The wiring chamber of an outdoor gas flowmeter needs a cover that fitters open by hand or with a flat bar, and that seals to IP67 in air of -20 to +50 °C. With the housing's flat face as zero, the mouth has a 126 mm bore to 8.5 mm deep, then an M125 x 2 thread to 21 mm; the terminal board lies 19.4 mm inside, its corners reach 56.8 mm from the cover's axis, and its cables need 35 mm above it; outside, a lock that pivots 75.5 mm from that axis presses on the cover's rim 6 mm above the face, reaching in to 64.5 mm radius. People push on the cover's end with 200 N, and as the face already stands 83 mm from the axis of the friction joint that holds the transmitter, the cover should be short; 3,000 are made a year.

Cable room sets the least height of this cover, and the friction joint asks for no more. The inside rises 18.5 mm above the housing face, which gives the cables 37.9 mm. The outside rises 29 mm, so a sideways push on the end twists the joint with 200 N x 0.112 m = 22 Nm.

The O-ring sits in a groove on the spigot, between thread and shoulder. It is squeezed 20% radially, however hard the cover is tightened. The thread is 1 mm smaller than the sealing bore and passes through without scoring it; 4.5 turns engage. The spigot's bore clears the board's corners by 1.5 mm as it turns.

Twelve flutes give fingers a hold, and four notches take a flat bar up to 6 mm thick, set on edge. Their sides stand 5° from upright, so the notch widens from 7 mm at its floor to only 7.7 mm at the top of the ridge. At a friction of 0.2, sides that lean out by up to 11° hold the bar; at 45° it would be pushed out with 0.8 / 1.2 = 67% of the force that turns the cover, and could slip. The middle is dished to a 4 mm wall; a flat end would be 10.5 mm thick.

Die casting in aluminium A380 suits 3,000 a year; spigot, shoulder and rim edge are turned before powder coating. The spigot is masked for the coating, as a coat of 0.06 mm or more would fill its play of 0.05 mm a side and jam the thread.

CAD program (FreeCAD, mm):

```python
"""Terminal cover."""

import FreeCAD as App
import Part
from FreeCAD import Vector
from math import radians, sin, tan

GROOVE_W = 3.4
GROOVE_DEPTH = 2
PLAY = 0.05  # a side, taken off each spigot
STOCK = 0.5  # on the machined faces of die castings
EDGE = 0.3  # chamfer on the cut edges that a hand meets
SLOPE = tan(radians(1.2))  # draft of the long cores
RELIEF_W = 3
WALL = 4
THREAD_R = 62.5
THREAD_FROM = 9.5
SPIGOT_L = 20
SEAL_R = 63
SEAL_Z = -5
SPIGOT = [(THREAD_R - 1.3, -SPIGOT_L), (THREAD_R, 1.3 - SPIGOT_L), (THREAD_R, RELIEF_W - THREAD_FROM), (SEAL_R - PLAY, RELIEF_W - THREAD_FROM), (SEAL_R - PLAY, 0)]
TERMINAL_COVER = (66.5, 60.5, 29)
BRIM_H, BRIM_W, RIDGE_R, CROWN_FALL = 6, 2.5, 50, 3.5
DISH, COVER_BORE_R, NOTCH_TURN = 6.5, 58.3, -13
SPIGOT_MOUTH = [(COVER_BORE_R + EDGE, -SPIGOT_L), (COVER_BORE_R - EDGE, 2 * EDGE - SPIGOT_L)]
WINDOW_R = 43
ORIGIN, X, Y, Z = Vector(0, 0, 0), Vector(1, 0, 0), Vector(0, 1, 0), Vector(0, 0, 1)


def outline(points, across):
    """A flat face through the points, with the corners rounded that name a radius."""
    corners = [across * p[0] + Z * p[1] for p in points]
    bends = []
    for i, corner in enumerate(corners):
        if len(points[i]) == 3:
            radius = points[i][2]
            back = (corners[i - 1] - corner).normalize()
            ahead = (corners[(i + 1) % len(corners)] - corner).normalize()
            half = back.getAngle(ahead) / 2
            reach = radius / tan(half)
            middle = corner + (back + ahead).normalize() * (radius / sin(half) - radius)
            bends.append((corner + back * reach, middle, corner + ahead * reach))
        else:
            bends.append((corner,))
    edges = []
    for i, bend in enumerate(bends):
        edges.append(Part.LineSegment(bends[i - 1][-1], bend[0]).toShape())
        if len(bend) == 3:
            edges.append(Part.Arc(*bend).toShape())
    return Part.Face(Part.Wire(edges))


def revolved(profile):
    return outline(profile, X).revolve(ORIGIN, Z, 360)


def prism(section, length):
    """A (y, z) section drawn along x, both ways."""
    return outline(section, Y).translated(X * (-length / 2)).extrude(X * length)


def ring(inner, outer, z, height):
    return revolved([(inner, z), (outer, z), (outer, z + height), (inner, z + height)])


def slot(x, z, straight, radius):
    """A slot's wire, level at z, with its length along x."""
    x1, x2 = x - straight / 2, x + straight / 2
    a, b = Vector(x1, -radius, z), Vector(x2, -radius, z)
    c, d = Vector(x2, radius, z), Vector(x1, radius, z)
    return Part.Wire([
        Part.LineSegment(a, b).toShape(),
        Part.Arc(b, Vector(x2 + radius, 0, z), c).toShape(),
        Part.LineSegment(c, d).toShape(),
        Part.Arc(d, Vector(x1 - radius, 0, z), a).toShape(),
    ])


def cover_outside(brim, crown, height):
    """A dished crown with four bar notches, and twelve grip flutes between them."""
    end, edge, wall = -SPIGOT_L - STOCK, height - CROWN_FALL, brim - BRIM_W
    top, depth = height + 1, height * 0.55 + 4
    flute = Part.makeLoft([slot(crown + 1, top, 10, 6),
                           slot(crown + 1, top - depth, 10, 6 - depth * tan(radians(1.5)))], True, True)
    flute = flute.cut(revolved([(0, 0), (wall - 0.8, 0), (crown - 1, edge - 1.2, 3), (RIDGE_R, height - 1.2), (0, height)]))

    cover = revolved([(0, end), (SEAL_R, end), (SEAL_R + 0.6, -STOCK), (brim + STOCK, -STOCK), (brim + EDGE, BRIM_H - 2 * EDGE), (brim - EDGE, BRIM_H), (wall, BRIM_H, 0.5),
                      (crown, edge, 3), (RIDGE_R, height, 2), (WINDOW_R, height - DISH), (0, height - DISH)])
    cover = cover.cut([flute.rotated(ORIGIN, Z, 22.5 * k) for k in range(16) if k % 4])

    notch = prism([(-3.5, 0, 1), (3.5, 0, 1), (4.2, 8), (-4.2, 8)], 40)  # sides 5 degrees from upright, so that the bar can't climb out
    notch = notch.rotated(ORIGIN, Y, 11).translated(Vector(RIDGE_R, 0, height - 4.5))
    cover = cover.cut([notch.rotated(ORIGIN, Z, 90 * k) for k in range(4)])
    return cover.rotated(ORIGIN, Z, NOTCH_TURN)


def cover_core(ceiling, *inward):
    end = -SPIGOT_L - STOCK
    return revolved([(0, end), (COVER_BORE_R, end), (COVER_BORE_R - SLOPE * (ceiling - end), ceiling, 1), *inward])


def terminal_cover_core():
    floor = TERMINAL_COVER[2] - DISH - WALL
    return cover_core(floor + 1, (WINDOW_R + 4, floor + 1), (WINDOW_R + 2, floor), (0, floor))


size = TERMINAL_COVER
core = terminal_cover_core()

cover = cover_outside(*size).cut(core)
cover = cover.common(revolved([(0, 0), *SPIGOT_MOUTH[::-1], *SPIGOT, (size[0] - EDGE, 0), (size[0], EDGE), (size[0], 60), (0, 60)]))
cover = cover.cut([ring(SEAL_R - GROOVE_DEPTH, SEAL_R, SEAL_Z, GROOVE_W), ring(SEAL_R - GROOVE_DEPTH, SEAL_R, -THREAD_FROM, RELIEF_W)])

result = cover.removeSplitter()
Part.show(result)
```
